Over a wheelchair's battery bay sits a live drive board that needs a removable hood against splashes and fingers, 1,500 a year. From the centre of the battery's rear face (x forward along the battery, y left, z up) the 130 mm square battery slides in from behind, its 16 mm wide latch bolt rising to z 69 with its rear face at x 4; the board spans x 6.5 to 75 and y ±81 with its top at z 74.4, its leads rise to z 106, and two M4 nuts offer seats at (112, ±40, 70). Motor leads leave on both sides at x 65 to 86 below z 6, the battery lies 13 degrees nose down, and a charging socket for a 13 mm hole must face rearward. More leads run forward on both sides, 70 to 82 mm from the centre and below z 17. The frame's side beams, from 86 mm out, begin at x 130 and stay below z 15 under the hood; behind that their tails, 86 to 96 mm out, reach back to x 33 below z -12; the wheels' brake covers begin 106 mm out.

The hood encloses a live board, so I choose flame-retardant ABS, moulded with 2.5 mm walls.

A skirt surrounds the battery bay. Above it a narrower tower and a small hump make room for the leads only where they rise. Both are built level, although the battery dips 13 degrees. The charging socket's 13 mm hole is drilled in the hump's rear slope, because its direction differs from the mould's pull.

The openings for the battery and the motor leads all run out at the lower edge, so the core shuts them off without slides. They also mean that the hood sheds splashes but does not seal. Fingers are another matter: a front opening out to y ±83 would leave 18 mm on each side of the battery, and the board's edge lies only 60 mm behind it. I therefore bring the front wall inward to y ±68 and down to z 20, which leaves 3 to 4 mm beside the battery, 3 mm above the forward leads and 5 mm above the side beams, too little for a finger. The opening still widens toward the lower edge, so it needs no slide. To come off, the hood must rise 90 mm before it is drawn back, so that this wall, at z 110, passes over the leads at z 106.

Two bosses rest on the nuts at z 70 and take M4 screws. A 20 mm wide tooth ends at x 3.6, 0.4 mm behind the latch bolt, and keeps the battery from sliding out.

CAD program (build123d, mm):

```python
"""Dock hood."""

import math
from collections import namedtuple
from functools import cache
from build123d import *

BATTERY_FACE, BATTERY_DIP = (-80, 188), 13
WALL = 2.5  # mouldings
Y = Vector(0, 1, 0)
Z = Vector(0, 0, 1)
SIDES = (-1, 1)  # right, left


def pitched(place, angle=0, y=0):
    """A frame at (x, z), turned nose down by angle."""
    return Location((place[0], y, place[1]), (0, angle, 0))


BATTERY = pitched(BATTERY_FACE, BATTERY_DIP)


def side(w):
    """The sketch plane (x, z) at w to the right; it faces outward."""
    return Plane.XZ.offset(w)


def box_of(x0, x1, y0, y1, r=0):
    return [(x0, y0, r), (x1, y0, r), (x1, y1, r), (x0, y1, r)]


def corners(points, inset=0):
    """For each corner (x, y, radius) of an outline drawn inward by inset: where its round starts, its middle and its end."""
    ps = [Vector(p[0], p[1]) for p in points]
    hand = math.copysign(1, sum(a.cross(b).Z for a, b in zip(ps, ps[1:] + ps[:1])))
    rows = []
    for k, p in enumerate(ps):
        u, v = (p - ps[k - 1]).normalized(), (ps[(k + 1) % len(ps)] - p).normalized()
        turn = math.atan2(u.cross(v).Z, u.dot(v))
        r = points[k][2] if len(points[k]) > 2 else 0
        r = r and max(r - inset * hand * math.copysign(1, turn), 0.5)
        rows.append((p + Z.cross(u + v) * (hand * inset / (1 + u.dot(v))), u, v, abs(turn), r * math.tan(abs(turn) / 2)))
    room = [min(1, ((b[0] - a[0]).length - 0.2) / max(a[4] + b[4], 1e-9)) for a, b in zip(rows, rows[1:] + rows[:1])]
    out = []
    for k, (p, u, v, turn, cut) in enumerate(rows):
        cut *= min(room[k - 1], room[k])
        out.append((p - u * cut, p + (v - u).normalized() * (cut * math.tan(turn / 4)), p + v * cut) if cut > 1e-6 else (p, None, p))
    return out


def outline(points, inset=0):
    """A sketch of straight lines and rounded corners."""
    rounds, edges = corners(points, inset), []
    for (a, middle, b), following in zip(rounds, rounds[1:] + rounds[:1]):
        edges += [Edge.make_three_point_arc(a, middle, b)] if middle is not None else []
        edges.append(Edge.make_line(b, following[0]))
    face = Face(Wire(edges))
    return face if face.normal_at().Z > 0 else -face


def disc(d, centre=(0, 0)):
    return Face(Wire.make_circle(d / 2, Plane((*centre, 0))))


def sketch(shape):
    return shape if isinstance(shape, (Face, Compound)) else outline(shape)


def pad(plane, shape, start, end, mode=Mode.ADD):
    """Extrudes a sketch (or several) from start to end along the plane's normal."""
    shapes = shape if isinstance(shape[0] if isinstance(shape, list) else None, (Face, Compound, list)) else [shape]
    return extrude([plane.offset(start) * sketch(s) for s in shapes], amount=end - start, dir=plane.z_dir, mode=mode)


def cut(plane, shape, start, end):
    return pad(plane, shape, start, end, Mode.SUBTRACT)


def tapered(plane, points, levels, inset=0):
    """An outline lofted through levels (height, how far drawn in): walls with draft and bevelled edges."""
    return Solid.make_loft([(plane.offset(h) * outline(points, inset + i)).outer_wire() for h, i in levels], ruled=True)


def stacked(plane, sections, inset=0):
    """A loft through (height, outline) sections."""
    return Solid.make_loft([(plane.offset(h) * outline(points, inset)).outer_wire() for h, points in sections], ruled=True)


def spun(profile):
    return Solid.revolve(Plane.XZ * sketch(profile), 360, Axis.Z)


def rod(at, along, d, length):
    return Solid.make_cylinder(d / 2, length, Plane(Vector(at), z_dir=Vector(along)))


PITCH = {3: 0.5, 4: 0.7, 5: 0.8, 6: 1, 8: 1.25, 10: 1.5, 12: 1.75}
CLEAR = {3: 3.4, 4: 4.5, 5: 5.5, 6: 6.6, 8: 9, 10: 11}
Bore = namedtuple("Bore", "at along d depth kind", defaults=[""])  # kind: drilled through, "ream", "tap", "blind" for a blind thread, or "dowel" for a blind reamed hole


def drill(holes):
    """Cuts a table of holes. A blind thread is drilled three pitches deeper."""
    tools = []
    for at, along, d, depth, kind in holes:
        if kind == "blind":
            core, deep = (d - PITCH[d]) / 2, depth + 3 * PITCH[d]
            tools.append(Plane(Vector(at), z_dir=Vector(along)) * spun([(0, 0), (d / 2, 0), (d / 2, depth), (core, depth), (core, deep), (0, deep + 0.6 * core)]))
        elif kind == "dowel":
            core, deep = d / 2 - 0.15, depth + 0.5
            tools.append(Plane(Vector(at), z_dir=Vector(along)) * spun([(0, 0), (d / 2, 0), (d / 2, depth), (core, depth), (core, deep), (0, deep + 0.6 * core)]))
        else:
            tools.append(rod(at, along, d, depth))
    if tools:
        add(tools, mode=Mode.SUBTRACT)


LATCH_FACE = 4
HOOD_SCREWS = [(112, s * 40) for s in SIDES]
HOOD_TOP = 76.5
HOOD_SKIRT = [(-62, box_of(-3, 136, -102, 102, 14)), (HOOD_TOP - 8, box_of(-0.5, 133.5, -99.5, 99.5, 14)), (HOOD_TOP, box_of(3, 127, -93, 93, 12))]
HOOD_TOWER = [(-30, box_of(-70, 19, -92, 92, 13)), (0, box_of(-60, 18, -90, 90, 13)), (14, box_of(-54, 13, -84, 84, 14)), (22, box_of(-46, 11, -66, 66, 14)), (26, box_of(-38, 9, -30, 30, 12))]
HOOD_HUMP = [(20, box_of(-46, 4, -23, 23, 7)), (39, box_of(-39, -5, -17, 17, 6)), (42, box_of(-36, -8, -14, 14, 5))]
HOOD_LEVEL = Plane(BATTERY.inverse() * Pos(0, 0, 264))
CHARGE_PORT = HOOD_LEVEL.location * Plane((-41.95, 0, 31), x_dir=Y, z_dir=(-19, 0, 7)).location
HOOD_HOLES = [Bore(CHARGE_PORT.position + Plane(CHARGE_PORT).z_dir, Plane(CHARGE_PORT).z_dir * -1, 13, 6)]


def hood_body(inset=0):
    lower = lambda sections: [(h - inset * (k == len(sections) - 1) - inset * 0.6 * (0 < k < len(sections) - 1), s) for k, (h, s) in enumerate(sections)]
    skirt = [(HOOD_SKIRT[0][0] - bool(inset), HOOD_SKIRT[0][1]), *lower(HOOD_SKIRT)[1:]]
    return stacked(Plane.XY, skirt, inset).fuse(stacked(HOOD_LEVEL, lower(HOOD_TOWER), inset), stacked(HOOD_LEVEL, lower(HOOD_HUMP), inset))


@cache
def make_dock_hood(holes=True):
    with BuildPart() as p:
        add(hood_body())
        add(hood_body(WALL), mode=Mode.SUBTRACT)
        cut(Plane.YZ, [(-68.5, -70), (68.5, -70), (66, 66, 8), (-66, 66, 8)], -10, 8)
        cut(Plane.YZ, [(-70.5, -70), (70.5, -70), (68, 66, 8), (-68, 66, 8)], 120, 140)  # too close round the battery for a finger
        cut(side(0), [(118, -70), (122, 20, 6), (140, 20), (140, -70)], -110, 110)  # forward leads and side beams
        cut(side(0), [(62, -70), (63, 8, 8), (87, 8, 8), (88, -70)], -110, 110)  # motor leads
        add(tapered(Plane.XY, box_of(0.5, LATCH_FACE - 0.4, -10, 10), [(66, 0.1), (71, 0)]))  # the battery latch catches here
        for c in HOOD_SCREWS:
            add(Pos(*c) * spun([(0, 70), (5.2, 70), (5, HOOD_TOP - 1), (0, HOOD_TOP - 1)]))
        cut(Plane.XY, [disc(CLEAR[4], c) for c in HOOD_SCREWS], 60, 80)
        drill(HOOD_HOLES if holes else [])
    return p.part


result = make_dock_hood()
```
